Please design the right outer wall of a floor-standing vending cabinet, 200 a year. Measure from the cabinet's front plane and the floor.

- The wall runs from 46 to 711 mm back and from 92 to 1,887 mm up.
- Base, deck, shelf and roof meet its inner face, with their tops at 132, 820, 1,090 and 1,887 mm. They bring about 500 N down into it.
- At the front, the door's foam seal presses on it in a plane 46 mm back. The seal covers a band 15 to 24 mm in from the outer face.
- A recessed hand grip sits behind the wall, centred 378 mm back and 922 mm up. It needs an opening of 200 x 44 mm.
- The back panel's edge is covered by the wall's rear edge. The panel is screwed to two steel angles, 750 mm long, which are spot welded inside that edge, centred 590 and 1,478 mm up.

The kiosk stands indoors, is wiped down daily, and is pushed about by its grips.

The wall is a large cover that also carries a modest load. I make it from one piece of 1 mm DC01, laser-cut and folded once, then powder coated with the carcass. Over 665 mm of depth, 500 N is about 0.75 MPa. Held by the levels alone, the sheet would buckle at about 0.4 MPa in the 688 mm between base and deck. The front flange and the angles at the rear hold its upright edges too, which raises that to about 1.7 MPa.

The front edge turns in by 25 mm. That gives the seal a flat face, with 1 mm to spare beyond its inner edge at 24 mm, and stiffens the tall free edge beside the door. The rear edge stays plain, so that it covers the back panel and the side needs only one bend.

The grip opening is cut at 200 x 44 mm with 3 mm corner radii. It goes in with the outline on the laser, so it costs no extra set-up. Fingers pull on its edge when the kiosk is moved, and a bare laser cut in 1 mm sheet can cut them. So the edge is rounded to 0.3 mm on both faces, which leaves 0.4 mm flat between. This is one more operation, and it is done on the flat blank, because the grip behind the wall later hides the inner face.

CAD program (build123d, mm):

```python
"""Right side. The origin is the cabinet's front left corner on the floor, so this wall's outer face lies at x = 1270."""

import math
from build123d import *

UP = (0, 0, 1)
RIGHT = (1, 0, 0)
FORE = (0, -1, 0)
AFT = (0, 1, 0)
WIDTH, DEPTH, HEIGHT = 1270, 711, 1892
SKIN = 1
BOTTOM = 92  # floor gap
HINGE_T = 5
ROOF = HEIGHT - HINGE_T
FACE, REAR = 46, DEPTH - SKIN  # front and rear of the carcass
RETURN = 25  # the sides' front flanges
GRIP_W = 200
GRIP_H = 44
GRIP_Y = (FACE + REAR) / 2
GRIP_Z = 922
GRIP_EDGE = 0.3  # rounding of the grip opening, where fingers pull
AXES = {"x": RIGHT, "y": AFT, "z": UP}


def across(axis, at):
    """The plane square to an axis; its sketch coordinates are the other two axes, in their order."""
    return {"x": Plane((at, 0, 0), AFT, RIGHT), "y": Plane((0, at, 0), RIGHT, FORE), "z": Plane((0, 0, at), RIGHT, UP)}[axis]


def pad(sketch, axis, start, end, taper=0, mode=Mode.ADD):
    """Extrudes a sketch along an axis; a taper is draft, along +z."""
    extrude(across(axis, min(start, end)) * sketch, amount=abs(end - start), dir=AXES[axis], taper=taper, mode=mode)


def cut(sketch, axis, start, end, taper=0):
    pad(sketch, axis, start, end, taper, Mode.SUBTRACT)


def panes(w, h, r=0, places=((0, 0),)):
    with BuildSketch() as sketch:
        with Locations(*places):
            RectangleRounded(w, h, r) if r else Rectangle(w, h)
    return sketch.sketch


def strip(path, t, radii=None):
    """Section of a bent sheet that lies to the left of the path. The inside radius is one thickness unless given."""
    points = [Vector(*p) for p in path]
    ways = [(b - a).normalized() for a, b in zip(points, points[1:])]
    left = lambda way: Vector(-way.Y, way.X)
    with BuildSketch() as sketch:
        with BuildLine():
            for side in (0, t):
                last = points[0] + left(ways[0]) * side
                for k, (corner, a, b) in enumerate(zip(points[1:], ways, ways[1:])):
                    turn = math.atan2(a.cross(b).Z, a.dot(b))
                    inside = radii[k] if radii else t
                    radius = inside + t if turn > 0 else inside
                    start, end = (corner + way * radius * math.tan(abs(turn) / 2) for way in (-a, b))
                    Line(last, start + left(a) * side)
                    last = end + left(b) * side
                    TangentArc(start + left(a) * side, last, tangent=a)
                Line(last, points[-1] + left(ways[-1]) * side)
            for end, way in ((points[0], ways[0]), (points[-1], ways[-1])):
                Line(end, end + left(way) * t)
        make_face()
    return sketch.sketch


def make_left_side():
    with BuildPart() as side:
        pad(strip([(0, DEPTH), (0, FACE), (RETURN, FACE)], SKIN), "z", BOTTOM, ROOF)
        cut(panes(GRIP_W, GRIP_H, 3, [(GRIP_Y, GRIP_Z)]), "x", 0, SKIN)
        rims = side.edges().filter_by_position(Axis.Z, GRIP_Z - GRIP_H, GRIP_Z + GRIP_H).filter_by(Axis.X, reverse=True)
        fillet(rims, GRIP_EDGE)  # on both faces, done on the flat blank
    return side.part


with BuildPart() as side:
    mirror(make_left_side(), Plane.YZ.offset(WIDTH / 2))

result = side.part
```
